- The back half of a wireless remote, worn on the wrist, that sets an exoskeleton's walking mode.
- Datum: middle of the back face, on the wrist side.
- A 25 mm wrist strap is glued across the back.
- Cover: 52 x 40 mm outside, corner radius 8 mm, open toward the base from 2 mm up. Its opening is 48 x 36 mm. Each long wall has a recess inside, 10 mm long and 0.55 mm deep, about 4.5 mm up. One short wall has a notch for a fingernail outside, at its lower edge: 12 mm wide, 1.5 mm high and 1.2 mm deep.
- Circuit board: 46.4 x 34.4 x 1.6 mm, underside at 7 mm, with 2.4 mm holes 19 mm either side of the middle and 1 mm below it. The cover holds it down.
- The wearer opens it about once a year with a fingernail to change the cell. It must not open in use.
- Sweat and knocks; 100 a year.

Opening by fingernail rules out screws, so the cover snaps on. At 100 a year I sinter the base from PA12, which is springy enough for catches.

A 2 mm plate matches the cover's outline. On it stands a lip, 4 mm high and 1.25 mm thick, with 0.25 mm of play in the cover's opening. A barb 8 mm long on each long side reaches 0.4 mm into the cover's recess.

The lip alone would be too stiff to give way. A slot 22 mm long and 1 mm high under each barb frees a strip 3 mm high, held at both ends. With PA12 at 1,700 MPa, its stiffness is 192 × 1,700 × 0.49 / 22³ = 15 N/mm, so it yields 0.4 mm at 6 N. The barb's gentle lead-in makes closing easier than opening.

Two posts carry the board at 7 mm, 1 mm above the lip. A 2.1 mm pin on each passes through the board and stands 1 mm proud to locate it, so the board lifts out without tools.

CAD program (FreeCAD, mm):

```python
"""Remote base."""

from math import radians, tan

import FreeCAD as App
import Part
from FreeCAD import Vector

BOARD_T = 1.6
BOX_WALL = 2
REMOTE_L = 52
REMOTE_W = 40
REMOTE_BOARD_Z = 7
REMOTE_PINS = [(-19, -1), (19, -1)]
REMOTE_PIN_D = 2.4
CATCH_SPAN, CATCH_L, CATCH_GRIP, CATCH_Z, LIP_PLAY = 22, 8, 0.4, 4.5, 0.25  # each catch gives at 6 N, and the cover pulls off at some 25 N
LEAD_IN = 0.4


def turned(d, z0, z1, edge=LEAD_IN):
    """A pin about z, with a lead-in at its top."""
    shank = Part.makeCylinder(d / 2, z1 - edge - z0, Vector(0, 0, z0))
    tip = Part.makeCone(d / 2, d / 2 - edge, edge, Vector(0, 0, z1 - edge))
    return shank.fuse(tip)


def flat_pad(length, width, thickness, r=10):
    pad = Part.makeBox(length, width, thickness, Vector(-length / 2, -width / 2, 0))
    upright = [e for e in pad.Edges if e.BoundBox.ZLength > thickness / 2]
    return pad.makeFillet(r, upright)


def catches(length):
    """The barbs on the base's lip, with a lead-in of 30 degrees and a return of 45."""
    high = CATCH_GRIP + LIP_PLAY
    root, top = REMOTE_W / 2 - BOX_WALL - LIP_PLAY, CATCH_Z + 0.3
    outline = [(root, CATCH_Z - high), (root + high, CATCH_Z), (root + high, top), (root, top + high / tan(radians(30)))]
    points = [Vector(-length / 2, y, z) for y, z in outline]
    barb = Part.Face(Part.makePolygon(points + points[:1])).extrude(Vector(length, 0, 0))
    return [barb, barb.mirror(Vector(0, 0, 0), Vector(0, 1, 0))]


base = flat_pad(REMOTE_L, REMOTE_W, BOX_WALL, 8)

# a lip for the cover
lip = flat_pad(REMOTE_L - 4.5, REMOTE_W - 4.5, 4, 5.75).cut(flat_pad(REMOTE_L - 7, REMOTE_W - 7, 4, 4.5))
base = base.fuse(lip.translated(Vector(0, 0, BOX_WALL)))

# a slot under each catch lets the lip spring
base = base.cut(Part.makeBox(CATCH_SPAN, REMOTE_W, 1, Vector(-CATCH_SPAN / 2, -REMOTE_W / 2, BOX_WALL)))
for barb in catches(CATCH_L):
    base = base.fuse(barb)

# the board's posts
for x, y in REMOTE_PINS:
    post = Part.makeCylinder(2.8, REMOTE_BOARD_Z)
    post = post.fuse(turned(REMOTE_PIN_D - 0.3, BOX_WALL, REMOTE_BOARD_Z + BOARD_T + 1))
    base = base.fuse(post.translated(Vector(x, y, 0)))

result = base.removeSplitter()
Part.show(result)
```
